A flooded thruster motor needs a shaft that centres its rotor; 200 a year. Zero is the inner face of the rotor bell's floor, forward positive.

The bell has a 5 mm hole from 0 back to −10.9, where its boss ends. A thrust bearing with a 6 mm bore fills 0 to 5. Plain plastic bushes of 6 mm bore lie at 5.1 to 13.1 and 49.1 to 57.1. A set collar, 6 mm bore and 8 mm long, starts at 57.2 and keeps the rotor from sliding back. The fairing ahead leaves room up to 85.

The propeller sits on the bell, so drive torque does not pass through the shaft. Thrust ahead goes from bell to bearing. Thrust astern, up to 80 N, pulls the bell backwards off the shaft. It runs at 5,300 rpm in sandy salt water, with no seal.

With no drive torque to carry, the shaft is sized by its bushes and its hold on the bell. Stainless 316 needs no coating that sand could wear off. Both ends are turned on bright bar, then the running length and the press seat are ground.

The running part is 5.95 mm across, which gives 0.05 mm of play in the bushes, and 66 mm long, so it ends just past the collar. The seat behind it is 5.025 mm, a press fit of 0.025 mm in the bell. The step between them stops against the bell's floor and sets the depth.

A press fit alone should not hold the propeller when it pulls astern. The seat runs 3 mm past the boss and has a groove 0.75 mm wide and 4 mm across for a spring clip. There 80 N gives 6 MPa. Both ends are chamfered for assembly.

The model, in CadQuery:

```python
"""Shaft. x runs forward along its axis; the bell's floor, zero in the brief, is at x = -18.1 here."""

import cadquery as cq

TUBE_AFT = -12
END_PLAY = 0.1  # at each bush flange
BELL_END = -29
THRUST_H = 5
BUSH_FLANGE = 1
BELL_FLOOR = TUBE_AFT - BUSH_FLANGE - THRUST_H - END_PLAY
SHAFT_D = 5.95
SHAFT_SEAT_D = 5.025
SHAFT_FORE = 48
SHAFT_AFT, CLIP_GROOVE_D, CLIP_GROOVE_W = BELL_END - 3, 4, 0.75  # for a DIN 6799 clip


def across(x):
    """A workplane in (y, z), stood across the x axis."""
    return cq.Workplane("YZ", origin=(x, 0, 0))


seat = across(SHAFT_AFT).circle(SHAFT_SEAT_D / 2).extrude(BELL_FLOOR - SHAFT_AFT)
clip_groove = (
    across(BELL_END)
    .circle(SHAFT_D / 2)
    .circle(CLIP_GROOVE_D / 2)
    .extrude(-CLIP_GROOVE_W)
)

shaft = (
    across(BELL_FLOOR)
    .circle(SHAFT_D / 2)
    .extrude(SHAFT_FORE - BELL_FLOOR)
    .union(seat)
    .edges("<X or >X")
    .chamfer(0.5)
    .cut(clip_groove)
)

result = shaft
```
